On the back of a stacker's fork carriage, four upright knees end level with each other and need tying to the roller plates at the carriage's sides. The knees are 20 mm thick, centred 102 and 270 mm either side of the middle, and their tops are 38 mm deep from the carriage's upright front plate toward the mast. The roller plates cover 285 to 305 mm either side and have tops of the same depth and height. At the rated load each knee's top pushes toward the load with about 3 kN. At full lift the mast's crossbeam passes 83 mm behind the front plate. The front plate ends 40 mm above the knees. The shop needs 200 a year.

Without a tie across the top, the inner knees could only lean on the thin front plate, and the outer ones beside the roller plates would take most of the load. A straight bar laid over all six tops fixes that. Flat bar is stocked 35 or 40 mm wide, not 38, so I have it laser-cut from 15 mm S355 plate, 38 mm wide and 610 mm long, so it ends flush with the roller plates' outer faces. It needs no other machining before it is welded on.

The push is horizontal, so the bar lies flat with its 38 mm side in that direction. Taking the supports at the roller plates' middles, the bending moment is 3 kN × (193 + 25) mm = 654 Nm. With a section modulus of 3,610 mm³ that is about 180 MPa if the bar worked alone; the front plate it is welded to brings it down. At 15 mm high it ends 25 mm below the front plate's top, which leaves room for the weld.

The model, in CadQuery:

```python
"""Apron rail. Ties the tops of all four knees to the roller plates, so that the inner knees carry their share.

x = 0 is the carriage's middle, y runs toward the load and z up. The back of the front plate, here called the apron, is at y = 88, and the knees' tops are at z = 600.
"""

import cadquery as cq

MAST_HALF = 362
MAST_WEB = 10
HEEL = 100
APRON_T = 12
APRON_RAIL = (38, 15)
APRON_Y = HEEL - APRON_T
KNEE_Z = (18, 600)
ROLLER_REACH, ROLLER_SHIM, SIDE_PLAY = 44.5, 2, 0.5
ROLLER_X = MAST_HALF - MAST_WEB - SIDE_PLAY - ROLLER_REACH
ROLLER_PLATE_X = ROLLER_X - ROLLER_SHIM

rail = (
    cq.Workplane("XY", origin=(0, APRON_Y - APRON_RAIL[0] / 2, KNEE_Z[1]))
    .rect(2 * ROLLER_PLATE_X, APRON_RAIL[0])
    .extrude(APRON_RAIL[1])
)

result = rail
```
